Inside the plastic body of a spray drone, this piece keeps the two rear side arms' roots apart when rotor thrust tips their upper edges toward each other. It bears on two flat metal plates that mirror each other about the drone's middle: an M5 bolt comes through each plate 113.3 mm from the middle and stands 8.65 mm out of it, square to the plate and 19° off the line between them in plan; the plates' tops lean 1° outward, and a cover lies 15 mm above the bolts' axes. Each arm brings 132 N at 737 mm, which over bolt rows 50 mm apart makes 1.95 kN of push; 10,000 struts a year.

With the bolts to keep its ends from sliding along the plates, the strut sees plain compression, so a straight bar does the job. I take 15 × 10 mm bar in 6061-T6, sawn at both ends at 19° in plan and 1° off upright so that the plates bear flat, then drilled and tapped.

If the strut took the whole 1.95 kN, which comes square to the plates, it would carry 1,950/cos 19° = 2,060 N along its length, and the stress would be 2,060/150 = 14 MPa. Each slanted end would also want to slide toward the drone's centre with 1,950 × tan 19° = 670 N. The bolts hold that: over an M5's 14.2 mm² it makes 47 MPa of shear. Buckling matters more over 228 mm: with the weaker second moment of 1,250 mm⁴ and pinned ends, the bar holds about 16 kN.

The bolts enter at 19° to its length, so their holes drift sideways as they go in. I set the bar's axis 2.3 mm nearer the drone's centre than the bolts' entry points. Each hole then starts on one side of the axis and ends on the other, with metal left on both sides. The thread is 11 mm deep, so the bolt's 8.65 mm goes in with 2.35 mm to spare and holds over 1.7 times its diameter, enough in this aluminium. At 10 mm high, the bar clears the cover.

CAD program (CadQuery, mm):

```python
"""Rear strut, built where it sits in the drone: x to the drone's right from its middle, y forward, z up from the ground.
The bar's axis lies at y = -229.2, z = 549.2."""

import math
import cadquery as cq

DRAFT = 1
SLOPE = math.tan(math.radians(DRAFT))
FRAME_WALL = 4
FRONT_TOP = 598
FRAME_HALF = 150
SWEEP = 19  # of the side arms
FACET = (135, 203)
STRUT, STRUT_OFFSET, STRUT_THREAD, STRUT_DRILL = (15, 10), 2.3, 11, 12.5  # between the side arms' roots
FLANGE_BOLTS = (68, 50)
ROOT_PLATE_T = 6.35
WALL_Z = 524  # height of its root on the frame


def on_wall(x, y, z, heading):
    """A place on the frame's drafted outer wall, with its x axis pointing out of it."""
    return cq.Location((x, y, z), (0, 0, 1), heading) * cq.Location(
        ((z - FRONT_TOP) * SLOPE, 0, 0), (0, 1, 0), DRAFT
    )


def strut_seat(wall):
    """Where a side root's upper end bolt leaves its nut plate, z out of the frame."""
    bolt = (-FRAME_WALL - ROOT_PLATE_T, -FLANGE_BOLTS[0] / 2, FLANGE_BOLTS[1] / 2)
    return wall * cq.Location(bolt, (0, 1, 0), 90)


TAP_DRILL = {3: 2.5, 4: 3.3, 5: 4.2}
d = 5
r = TAP_DRILL[d] / 2

seat = strut_seat(on_wall(FACET[0], -FACET[1], WALL_Z, -SWEEP))
_, y, z = seat.toTuple()[0]

# All that is cut away at the right end: the bar beyond the seat, and the
# blind tapped hole: the thread to depth, the tap drill's full width, then its point.
end = (
    cq.Workplane("XZ")
    .polyline([
        (0, 60),
        (50, 60),
        (50, 0),
        (d / 2, 0),
        (d / 2, -STRUT_THREAD),
        (r, -STRUT_THREAD),
        (r, -STRUT_DRILL),
        (0, -STRUT_DRILL - 0.6 * r),
    ])
    .close()
    .revolve(360, (0, 0, 0), (0, 1, 0))
)
end = cq.Workplane(obj=end.val().moved(seat))

strut = (
    cq.Workplane("YZ", origin=(0, y + STRUT_OFFSET, z))
    .rect(*STRUT)
    .extrude(FRAME_HALF, both=True)
    .cut(end)
    .cut(end.mirror("YZ"))
)

result = strut
```
